One side of a checkweigher's column and base; it also holds the height-adjustable conveyor carrier. x runs back from the belts' centre line, z up from the base's underside, in mm.

- Base: front at x −195; its top rises from z 100 there to 250 at x 300.
- Column: front wall at x 300, roof at z 1597, falling at 45° behind x 488. The rear wall, at x 602, ends 56 inboard of this wall's outside.
- Foot bosses, 38.1 in diameter and 70 high, their top edge rounded by a radius of 16, centred in the outside face at x −195 and 488.
- Carrier: two M6 bolts a side, 150 apart, at x 290, in steps of 25 between z 285 and 785. A guide bar lies inside at x 277 to 283.
- Main switch: x 428, z 1185; hole 22.5, key notch 3.2 wide, 24.1 across.

Carrier and packs weigh about 780 N, acting at x 0, shared by two sides. Hosed daily. 300 a year.

The carrier hangs 290 mm in front of its bolts. Half its load gives 390 × 290/150 = 754 N forward or back on each bolt, and 195 N down, together 780 N. On 3.04 mm sheet an M6 bolt then bears with 780/(6 × 3.04) = 43 MPa, which 304 stainless takes easily. The force also lies in the sheet's own plane, where it is stiffest.

So the wall itself is the carrier's mount: its front edge runs 23 mm past the column's front wall and has 7 mm holes at 25 pitch. The row goes on above the carrier's range, to 1185.

A radius of 300 fills the corner between base and column, so that the bending from the overhanging load meets no sharp notch there. One laser-cut sheet covers base, column and rear bevel, with a single bend of 25°. It stands 3 mm over base and roof. Notches fit round the foot bosses. Cut edges within reach are broken by 0.3 mm.

The model, in CadQuery:

```python
"""Switch side wall."""

from math import cos, radians, sin, tan
import cadquery as cq

SHEET = 3.04
BRUSHED_EDGE = 0.3  # brushed off the cut edges that a hand meets
DEVICE_HOLE, NOTCH_W, NOTCH_ACROSS = 22.5, 3.2, 24.1  # IEC 60947-5-1, for 22 mm devices
COLUMN_H, HALF_W = 1600, 250
TOE_X, EDGE_X, FRONT_X, BEND_X, REAR_X = -195, 277, 300, 488, 602
BEVEL, ROOF_SLOPE = 25, 45
BEVEL_L = (REAR_X - BEND_X) / cos(radians(BEVEL))
CORNER_W = HALF_W - BEVEL_L * sin(radians(BEVEL))
EDGE_PROUD = 3  # the side walls stand so far over roof and base
ROOF_Z = COLUMN_H - EDGE_PROUD
EAVES_Z = ROOF_Z - (REAR_X - BEND_X) * tan(radians(ROOF_SLOPE))
TOE_H, HEEL_H = 100, 250
EDGE_TOP, KNEE_R = 1215, 300
HOLE_PITCH = 25
ROW_X, ROW_Z, ROW_HOLES, ROW_HOLE_D = 290, 285, 37, 7
SWITCH_X = 428
SWITCH_Z = 1185
BOSS_D = 38.1
BOSS_OVER = 70
BOSS_DOME = 16


def round_edge(body, point, radius):
    """Rounds the edge whose middle is at the point."""
    return body.edges(cq.selectors.NearestToPointSelector(point)).fillet(radius)


def base_height(x):
    return TOE_H + (x - TOE_X) * (HEEL_H - TOE_H) / (FRONT_X - TOE_X)


def boss_notch(plane, u, depth):
    half = BOSS_D / 2 + 0.1
    return (
        cq.Workplane(plane)
        .moveTo(u - half, -1)
        .lineTo(u + half, -1)
        .lineTo(u + half, BOSS_OVER - BOSS_DOME)
        .tangentArcPoint((-BOSS_DOME, BOSS_DOME))
        .lineTo(u - half + BOSS_DOME, BOSS_OVER)
        .tangentArcPoint((-BOSS_DOME, -BOSS_DOME))
        .close()
        .extrude(-depth)
    )


# Outer faces of the wall: sketches have z upward and extrude away from the metal
bevel_x, bevel_y = cos(radians(BEVEL)), sin(radians(BEVEL))
outside = cq.Plane(origin=(0, -HALF_W, 0), xDir=(1, 0, 0), normal=(0, -1, 0))
bevel = cq.Plane(origin=(BEND_X, -HALF_W, 0), xDir=(bevel_x, bevel_y, 0), normal=(bevel_y, -bevel_x, 0))

# The bent sheet, from the toe to the rear bevel
inner_bend_x = BEND_X - SHEET * tan(radians(BEVEL / 2))
wall = (
    cq.Workplane("XY")
    .polyline([
        (TOE_X, -HALF_W),
        (BEND_X, -HALF_W),
        (REAR_X, -CORNER_W),
        (REAR_X - SHEET * bevel_y, -CORNER_W + SHEET * bevel_x),
        (inner_bend_x, -HALF_W + SHEET),
        (TOE_X, -HALF_W + SHEET),
    ])
    .close()
    .extrude(COLUMN_H)
)
wall = round_edge(wall, (BEND_X, -HALF_W, COLUMN_H / 2), 2 * SHEET)
wall = round_edge(wall, (inner_bend_x, -HALF_W + SHEET, COLUMN_H / 2), SHEET)

# Front outline
knee_z = base_height(EDGE_X) + EDGE_PROUD
front = (
    cq.Workplane(outside)
    .polyline([
        (TOE_X, TOE_H + EDGE_PROUD),
        (EDGE_X, knee_z),
        (EDGE_X, EDGE_TOP),
        (FRONT_X - 2, EDGE_TOP + 10),
        (FRONT_X - 2, COLUMN_H),
        (TOE_X, COLUMN_H),
    ])
    .close()
    .extrude(-SHEET)
)
for x, z, radius in [(EDGE_X, knee_z, KNEE_R), (EDGE_X, EDGE_TOP, 5), (FRONT_X - 2, EDGE_TOP + 10, 3)]:
    front = round_edge(front, (x, -HALF_W + SHEET / 2, z), radius)
wall = wall.cut(front)

# Roof slope on the bevel
roof = (
    cq.Workplane(bevel)
    .polyline([(2, COLUMN_H), (BEVEL_L, EAVES_Z + 4), (BEVEL_L, COLUMN_H)])
    .close()
    .extrude(-SHEET)
)
wall = wall.cut(roof)

# Perforated front edge
row = (
    cq.Workplane(outside)
    .pushPoints([(ROW_X, ROW_Z + k * HOLE_PITCH) for k in range(ROW_HOLES)])
    .circle(ROW_HOLE_D / 2)
    .extrude(-SHEET)
)
wall = wall.cut(row)


def is_broken(edge):
    """True for the cut edges, but not for the one that lies against the rear wall."""
    across_sheet = abs(edge.Length() - SHEET) < 0.01
    along_bend = edge.Length() > COLUMN_H - 1
    weld_root = edge.Center().y > -CORNER_W + 1
    return not (across_sheet or along_bend or weld_root)


wall = wall.edges().filter(is_broken).chamfer(BRUSHED_EDGE)

# Notches over the bosses
wall = wall.cut(boss_notch(outside, TOE_X, SHEET))
wall = wall.cut(boss_notch(outside, BEND_X, SHEET + 0.5))
wall = wall.cut(boss_notch(bevel, 0, SHEET + 0.5))

# The cut-out for a 22 mm device, with the notch for its key upward
reach = NOTCH_ACROSS - DEVICE_HOLE / 2
device_hole = cq.Workplane(outside).moveTo(SWITCH_X, SWITCH_Z).circle(DEVICE_HOLE / 2).extrude(-SHEET)
key_notch = cq.Workplane(outside).moveTo(SWITCH_X, SWITCH_Z + reach / 2).rect(NOTCH_W, reach).extrude(-SHEET)
wall = wall.cut(device_hole).cut(key_notch)

result = wall
```
